Design the insulation between winding and iron for the slots of a small 220 V motor stator, 240,000 a year. Measured from the shaft's axis, each slot has a 3 mm mouth that ends at 32 mm, shoulders that slope out to 8.7 mm wide at 33.6, and straight walls that open to 14.6 mm at the bottom, at 44.6; the corners have a radius of 0.75 mm. The core is 60 mm long, and plastic frames on its ends leave 2.3 mm for anything that sticks out. A needle lays 0.9 mm enamelled wire through the mouth, so the insulation must stay put and take little room, at winding temperatures up to 130 °C. After winding, a separate wedge of folded film shuts the slot behind its mouth and keeps the wire off the bare iron there.

Every tenth of a millimetre on the walls is taken from the copper. Oriented polyester film, 0.25 mm thick, insulates in less room than a moulded sleeve could, comes on a reel and needs only cutting and folding.

The fold follows the slot's bottom, walls and shoulders, with the same 0.75 mm radius as the iron, so the film lies flat and doesn't spring into the wire's space. Lips 3 mm long run down the shoulders toward the mouth. They end about 0.3 mm short of it, which covers the shoulders without narrowing the needle's way.

At 64 mm the liner stands 2 mm out of each end of the core. That lengthens the path from wire to iron at the sharp edges of the end sheets, and still leaves 0.3 mm under the frames.

The part in FreeCAD (millimetres):

```python
"""Slot liner."""

import math

import FreeCAD as App
import Part
from FreeCAD import Vector

SHEET_T = 0.5
SHEETS = 120
STACK_L = SHEET_T * SHEETS
TEETH, TOOTH_W = 12, 9
STATOR_BORE = 61.6
SLOT_MOUTH, SLOT_NECK, SLOT_SHOULDER, SLOT_BOTTOM, SLOT_R = 3, 32, 33.6, 44.6, 0.75
FILM_T, LINER_LIP = 0.25, 3  # liners and wedges are folded from oriented polyester film, class B
LINER_OVER = 2  # past each end of the core: 2.25 of creepage from wire to iron, over the film's edge
LINER_L = STACK_L + 2 * LINER_OVER
HALF_SLOT = 180 / TEETH


def slot_half_width(along, tooth=TOOTH_W):
    return along * math.tan(math.radians(HALF_SLOT)) - tooth / 2 / math.cos(math.radians(HALF_SLOT))


def slot_corners():
    """One slot, lying along X."""
    side = [(STATOR_BORE / 2 - 1, SLOT_MOUTH / 2), (SLOT_NECK, SLOT_MOUTH / 2),
            (SLOT_SHOULDER, slot_half_width(SLOT_SHOULDER)), (SLOT_BOTTOM, slot_half_width(SLOT_BOTTOM))]
    return [Vector(x, -y, 0) for x, y in side] + [Vector(x, y, 0) for x, y in side[::-1]]


def liner_line():
    """The liner's outer face, which lies on the slot's walls, from lip to lip."""
    corners = slot_corners()[1:-1]
    corners[0] = corners[1] + (corners[0] - corners[1]).normalize() * LINER_LIP
    corners[-1] = corners[-2] + (corners[-1] - corners[-2]).normalize() * LINER_LIP
    return corners


def rounded_edges(line, radius, inset=0):
    """The line with its corners rounded, then moved by inset into the slot."""
    normals = [Vector(a.y - b.y, b.x - a.x, 0).normalize() for a, b in zip(line, line[1:])]
    r = radius - inset
    edges = []
    start = line[0] + normals[0] * inset
    for corner, n1, n2 in zip(line[1:-1], normals, normals[1:]):
        centre = corner + (n1 + n2) * (radius / (1 + n1.dot(n2)))
        first = centre - n1 * r
        middle = centre - (n1 + n2).normalize() * r
        last = centre - n2 * r
        edges.append(Part.LineSegment(start, first).toShape())
        edges.append(Part.Arc(first, middle, last).toShape())
        start = last
    edges.append(Part.LineSegment(start, line[-1] + normals[-1] * inset).toShape())
    return edges


line = liner_line()
radius = SLOT_R

outer = rounded_edges(line, radius)
inner = rounded_edges(line, radius, FILM_T)
first_lip, last_lip = [Part.LineSegment(outer[i].Vertexes[i].Point, inner[i].Vertexes[i].Point).toShape()
                       for i in (0, -1)]
profile = Part.Wire(outer + [last_lip] + inner[::-1] + [first_lip])
film = Part.Face(profile).extrude(Vector(0, 0, LINER_L))

result = film
Part.show(result)
```
